In the shin of a prosthetic knee this part slides in a 24 mm aluminium bore, between a push rod above and a coil spring below. Take the rod's lower pin as datum: it is 4 mm thick, 20 mm long, and lies across the bore. The rod is 4.4 mm thick with an 8 mm ball round the pin. It leans 10.7° when the knee is straight, and about 15° when the knee's stop is squeezed home. The spring is 19 mm across and its end stands 10 mm below the pin. It pushes with up to 106 N, and the part travels about 28 mm at nearly every step and 28.5 mm at most, for three million steps. The part may reach 20 mm above the pin. 100 a year.

A part that slides at every step in an aluminium bore wants a material that runs without much grease. Acetal does, and it turns cleanly. At 23.84 mm it has 0.16 mm of play, and its 45 mm length keeps it from tilting under the leaning rod.

The rod's ball sits in a 12 mm hole from above. With the knee straight, the leaning rod would clear the top of a straight hole by only 0.2 mm, and at 15° it would run 1.4 mm into its edge, so the mouth flares to 18 mm. Below, a pocket 20.5 mm across and 16 mm deep guides the spring.

The pin presses into a 3.9 mm cross hole, with 8 mm of its length in acetal: 106 / (4 × 8) = 3.3 MPa. Plastic relaxes in time, but the pin is shorter than the cup is wide, so the bore around the cup keeps it in.

The model, in FreeCAD:

```python
"""Spring cup. The push rod's ball is pinned in the flared mouth above; the spring sits in the skirt below.

The origin is the middle of the cup's top, 19 above the pin, with z up. CUP_Z and BALL_Z are the heights of that top and of the pin in the shin.
"""

import FreeCAD as App
import Part
from FreeCAD import Vector
from math import asin, ceil, cos, degrees, radians, tan

EDGE = 0.5  # lead-in of bores and shafts
LOWER_REAR = (24, 143)
REAR_LEAN = 13
CUP_WAY = 24
ROD_PIN = (-21, 14)
ROD_PIN_D = 4
PUSH_ROD_LENGTH = 36
CUP_Z, CUP_LENGTH, CUP_CHAMFER, CUP_MOUTH, CUP_SKIRT, CUP_POCKET = 145, 45, 2, 12, 16, 20.5
CUP_FLARE, CUP_FLARE_DEPTH = 18, 12  # clears the push rod with the knee's stop squeezed home
ROD_EYE = Vector(*LOWER_REAR, 0) + App.Rotation(Vector(0, 0, 1), -REAR_LEAN).multVec(Vector(*ROD_PIN, 0))
ROD_LEAN = degrees(asin(ROD_EYE.x / PUSH_ROD_LENGTH))
BALL_Z = ROD_EYE.y - PUSH_ROD_LENGTH * cos(radians(ROD_LEAN))

CUP_R = CUP_WAY / 2 - 0.08
SPRING_CUP = [(CUP_R - EDGE, -CUP_LENGTH), (CUP_R, EDGE - CUP_LENGTH), (CUP_R, -CUP_CHAMFER), (CUP_R - CUP_CHAMFER, 0)]
WRIST_PIN, WRIST_HOLE = Vector(-CUP_WAY / 2, 0, BALL_Z - CUP_Z), ROD_PIN_D - 0.1  # should the acetal relax, the aluminium bore keeps the pin in
MOUTH_DEPTH = ceil(CUP_Z - BALL_Z) + 2
CUP_FUNNEL = [(CUP_FLARE / 2, 0), (CUP_MOUTH / 2, -CUP_FLARE_DEPTH)]

tip = CUP_MOUTH / 2 / tan(radians(59))  # a drill's point
profile = [
    (0, CUP_SKIRT - CUP_LENGTH),
    (CUP_POCKET / 2, CUP_SKIRT - CUP_LENGTH),
    (CUP_POCKET / 2, -CUP_LENGTH),
    *SPRING_CUP,
    *CUP_FUNNEL,
    (CUP_MOUTH / 2, -MOUTH_DEPTH),
    (0, -MOUTH_DEPTH - tip),
]
points = [Vector(x, 0, z) for x, z in profile]
cup = Part.Face(Part.makePolygon(points + points[:1])).revolve(Vector(0, 0, 0), Vector(0, 0, 1), 360)

result = cup.cut(Part.makeCylinder(WRIST_HOLE / 2, CUP_WAY, WRIST_PIN, Vector(1, 0, 0)))
Part.show(result)
```
